A servo's output wheel must stop at 90° each way, even with the motor at full torque, 1.47 N·m. The pin that does this stands on the wheel's top face, 5.3 mm from the axis, in a reamed hole 2.5 mm across and 3.4 mm deep. The wheel is brass.

It runs against two blocks of glass-filled nylon in the cover. They begin 0.3 mm above the wheel's face and 4.8 mm from the axis, and reach outwards past the pin. Their faces can be shaped to suit it. Two things limit the room: the shaft beside the pin has a radius of 3.25 mm, and a fixed boss lies 2.9 mm above the wheel's face. The pin must not work loose. There is grease all round. We need 50,000 a year.

At full torque the pin meets a block with 1,470 / 5.3 = 277 N, and the nylon is the weak side. A plain 2.5 mm pin would press on it with about 72 MPa. A 3.8 mm head widens the contact to 2.4 x 2.2 mm and brings that down to about 52 MPa. The head clears the shaft by 0.15 mm.

The head is 2.6 mm high, which leaves 0.3 mm under the boss. If the press fit ever loosens, the pin can't climb out. The shank is 2.8 mm long and 2.52 mm across, 0.02 mm over its hole, with a 0.3 mm lead-in.

The force acts about 1.4 mm above the wheel and bends the shank to some 250 MPa, little for hardened 100Cr6. Heading forms the step from wire without waste, and the shank is ground after hardening to hold the press fit.

The model, in FreeCAD:

```python
"""Stop pin. Its head lies between the wheel and the cover's bearing boss, so it can't walk out either way."""

import FreeCAD as App
import Part
from FreeCAD import Vector

LEAD = 0.3
BREAK = 0.1
STOP_PIN_D = 2.5
STOP_PIN_L = 2.8
STOP_PIN_PRESS = 0.02
STOP_HEAD_D, STOP_HEAD_H = 3.8, 2.6  # 50 MPa on its seat at stall


def half_section(*corners):
    """A turned piece's half section, from (radius, z) corners."""
    points = [Vector(r, 0, z) for r, z in corners]
    return Part.Face(Part.makePolygon(points + points[:1]))


def stop_pin_profile(shank_d=STOP_PIN_D + STOP_PIN_PRESS):
    """From the tip of the shank; the head bears on z = 0: (radius, z)."""
    r, head_r = shank_d / 2, STOP_HEAD_D / 2
    return [(0, -STOP_PIN_L), (r - LEAD, -STOP_PIN_L), (r, LEAD - STOP_PIN_L), (r, 0), (head_r, 0), (head_r, STOP_HEAD_H - BREAK), (head_r - BREAK, STOP_HEAD_H), (0, STOP_HEAD_H)]


rod = half_section(*stop_pin_profile()).revolve(Vector(0, 0, 0), Vector(0, 0, 1), 360)

result = rod
Part.show(result)
```
